Design the hub for the landing wheels of a small unmanned aircraft. It turns on a fixed brass sleeve, 7 mm in diameter and 26.8 mm long, which is held between fork legs 27 mm apart. On it sits a bought foam tyre: 30 mm bore, 23.6 mm wide, 80 mm outside. The tyre must not walk off sideways when the aircraft turns.

The worst landing puts 230 N on one wheel. Take-off speed is 17 m/s, about 4,000 rpm, but each run lasts only seconds and the normal load is near 30 N. There is no brake and no drive. The strip is paved and dry. Three wheels an aircraft make thirty a year.

Thirty hubs a year, lightly loaded, suit sintered PA12, which also runs on brass for these short spells without a separate bearing.

The bore is 7.3 mm, which leaves 0.15 mm a side on the sleeve. I make the boss 26.5 mm long, almost the whole gap in the fork. That keeps the wheel from wobbling and lowers the bearing pressure: 230 / (7 × 26.5) = 1.2 MPa in the worst landing. It still has 0.25 mm free at each end.

The tyre sits on a 30 mm rim with a 1.4 mm wall. A flange at each edge, 35 mm across and 1.1 mm thick, holds it sideways; the foam stretches over the flange and is then glued. One 4 mm web in the middle joins rim and boss, so the hub is the same from both sides. Five 5 mm holes lighten the web.

CAD program (FreeCAD, mm):

```python
"""Wheel hub."""

import math

import FreeCAD as App
import Part
from FreeCAD import Vector

TYRE_WIDTH = 23.6
FORK_INSIDE = 13.5
HUB_D = 30
AXLE_SLEEVE_D = 7


def turned(*outline):
    """A solid of revolution about Z through (radius, z) corners."""
    points = [Vector(x, 0, z) for x, z in outline]
    face = Part.Face(Part.makePolygon(points + points[:1]))
    return face.revolve(Vector(0, 0, 0), Vector(0, 0, 1), 360)


r, w, boss_w = HUB_D / 2, TYRE_WIDTH / 2, FORK_INSIDE - 0.25
half = [(AXLE_SLEEVE_D / 2 + 0.15, boss_w), (5.75, boss_w), (5.75, 2), (r - 1.4, 2), (r - 1.4, w + 1.1), (r + 2.5, w + 1.1), (r + 2.5, w), (r, w)]
hub = turned(*half, *[(x, -z) for x, z in half[::-1]])
for i in range(5):
    a = math.radians(i * 360 / 5)
    hub = hub.cut(Part.makeCylinder(2.5, 6, Vector(9.5 * math.cos(a), 9.5 * math.sin(a), -3)))

result = hub
Part.show(result)
```
